An infrared emitter looks out through a toy drone's plastic rim. This part frames the opening in black and keeps stray light from entering the rim.

Measure along the beam from the flat seat inside the rim, outward positive. The seat leans 0.6° for its draft: 3 mm above the beam it lies at -0.03 mm. The hole is 5.0 mm in diameter up to 1.2 mm, then widens to 5.3 mm; the rim's outer face is at 1.5 mm. Inside, a recess 6.0 mm wide surrounds the hole. The emitter's shade sleeve, 5 mm outside and 2.8 mm in the bore, ends at -1.08 mm and must not be touched.

The part goes in by hand from inside. It stays with the rim when the rim is lifted off the drone, and must not come out forward in a 1 m fall. There is no other load. Two per drone: 400,000 a year.

Pushed in from inside and kept from leaving forward: that calls for a barrel with a flange behind it. It is moulded in black ABS.

The barrel is 4.9 mm in the 5.0 mm hole. Three crush ribs along it, 0.3 mm wide and clear of the flange's flat, reach a 5.16 mm circle and hold the ring when the rim comes off. Moulded sizes stray by about 0.05 mm on each part, so a plain 5.06 mm barrel, a 0.06 mm press, would be 0.04 mm loose in the worst pair and the ring could drop out. The ribs bite by 0.06 to 0.26 mm on the diameter and still go in by hand; their front ends slope down to the barrel, so that they start easily. The flange, 5.7 mm across and 0.9 mm thick, lands on the upper part of the seat, at -0.03 mm, and leaves about 0.15 mm to the sleeve. The 3.0 mm bore is slightly wider than the sleeve's 2.8 mm, so its back edge doesn't cover the sleeve's opening.

The whole ring is 2.55 mm long and ends 0.1 mm proud of the rim, as a visible black edge. Small chamfers at the front lead it into the hole. One side of the flange is cut flat, 2.55 mm from the axis, for the mould's gate, so the gate mark stays clear of the press fit.

CAD program (build123d, mm):

```python
"""Eye ring: the black frame of an emitter's opening. It is pressed into the rim from inside and stays with it. The origin is the back of its flange, 0.9 behind the face that lands on the seat; z points outward along the beam."""

from build123d import *

COLLAR_FACE, EYE_D = 54.4, 5
EYE_RING_D, EYE_RING_BORE, EYE_RING_FACE = EYE_D - 0.1, 3, COLLAR_FACE + 0.1
EYE_RIB_D, EYE_RIB_W, EYE_RIBS = EYE_D + 0.16, 0.3, (60, 180, 300)  # crush ribs that hold the ring in the widest hole; their angles are from the flange's flat
EYE_FLANGE_D, EYE_FLANGE_T, EYE_FLANGE_R, EYE_FLAT = 5.7, 0.9, 51.95, 2.55  # the flange, with a flat for the gate; EYE_FLANGE_R (its back) and COLLAR_FACE (the rim's outer face) are measured from the drone's middle


def outline(points, radius=0):
    anticlockwise = sum(a[0] * b[1] - b[0] * a[1] for a, b in zip(points, [*points[1:], points[0]])) > 0
    with BuildSketch() as sketch:
        Polygon(*(points if anticlockwise else points[::-1]), align=None)
        if radius:
            fillet(sketch.vertices(), radius)
    return sketch.sketch


def turned(profile):
    """A solid of revolution about z, from (radius, z) corners."""
    with BuildPart() as solid:
        revolve(Plane.XZ * outline(profile), Axis.Z)
    return solid.part


length, half, bore = EYE_RING_FACE - EYE_FLANGE_R, EYE_RING_D / 2, EYE_RING_BORE / 2
with BuildPart() as rib:  # rooted in the flange and the barrel, with a lead-in at the front
    add(turned([(half - 0.2, EYE_FLANGE_T - 0.2), (EYE_RIB_D / 2, EYE_FLANGE_T - 0.2), (EYE_RIB_D / 2, length - 0.7), (half - 0.2, length - 0.2)]).rotate(Axis.Z, 180))
    add(Solid.make_box(1, EYE_RIB_W, length, Plane((2, -EYE_RIB_W / 2, 0))), mode=Mode.INTERSECT)
with BuildPart() as ring:
    add(turned([(bore, 0), (EYE_FLANGE_D / 2, 0), (EYE_FLANGE_D / 2, EYE_FLANGE_T), (half, EYE_FLANGE_T), (half, length - 0.3), (half - 0.2, length), (bore + 0.3, length), (bore, length - 0.3)]))
    add([rib.part.rotate(Axis.Z, angle) for angle in EYE_RIBS])
    split(bisect_by=Plane.YZ.offset(EYE_FLAT), keep=Keep.BOTTOM)

result = ring.part
```
